Close the service opening in the rear wall of a disinfection robot, 216 mm wide and 92 mm high, and let in the air for its fog fan, about 45 m³/h. Measured from the opening's centre, M3 threaded inserts sit at 118 mm to each side and 36 mm up and down, and the surrounding seat is 252 mm wide and starts 57 mm below centre; a foam filter of 176 x 64 mm is bonded centrally to the inner face, with a drip lip under it. The fan can pull at most 300 Pa, or 6 N over the opening, but hirers knock and wipe this wall often, staff remove the part for each cleaning, and 1,000 are made a year.

A flat plate does this job, so I cut it by laser from 2 mm 5052 aluminium and powder-coat it white. Aluminium does not rust where the coating gets chipped, and it takes knocks better than a thin plastic door. Disinfectants with chlorine do pit it at a chip, though, so chips need touching up. The 6 N of suction is no load for it. The plate is 2 mm thick because 5052 is stocked at that; 1.9 mm is a steel gauge, and could not be ordered in this alloy.

At 250 x 112 mm it overlaps the opening by 17 mm at the sides and 10 mm above and below. The four 3.4 mm screw holes lie in the side margins, and the 10 mm corners leave no sharp point when it is handled.

Air enters through 18 slots of 48 x 4 mm in three columns. Together they open about 3,400 mm², so 45 m³/h passes at 3.7 m/s, which costs the fan little. A slot 4 mm high also keeps fingers out. The field of slots measures 160 x 49 mm, so the filter covers it with at least 7 mm to spare for the bond at its rim.

The part in CadQuery (millimetres):

```python
"""Service hatch, centred on the opening, with its inner face at z = 0. The fan draws its air through the slots."""

import cadquery as cq


def four(dx, dy, x=0, y=0):
    """The corners of a rectangular pattern about (x, y)."""
    return [(x + i * dx, y + j * dy) for i, j in ((1, 1), (1, -1), (-1, 1), (-1, -1))]


CLEAR = {3: 3.4, 4: 4.5, 5: 5.5, 6: 6.6}
HATCH_W = 250
HATCH_H = 112
HATCH_T = 2  # a stock thickness of 5052
HATCH_SCREWS = four(HATCH_W / 2 - 7, HATCH_H / 2 - 20)

hatch = (
    cq.Workplane("XY")
    .box(HATCH_W, HATCH_H, HATCH_T, centered=(True, True, False))
    .edges("|Z")
    .fillet(10)
)

slots = cq.Workplane("XY").rarray(56, 9, 3, 6).slot2D(48, 4).extrude(HATCH_T)
screw_holes = cq.Workplane("XY").pushPoints(HATCH_SCREWS).circle(CLEAR[3] / 2).extrude(HATCH_T)

result = hatch.cut(slots).cut(screw_holes)
```
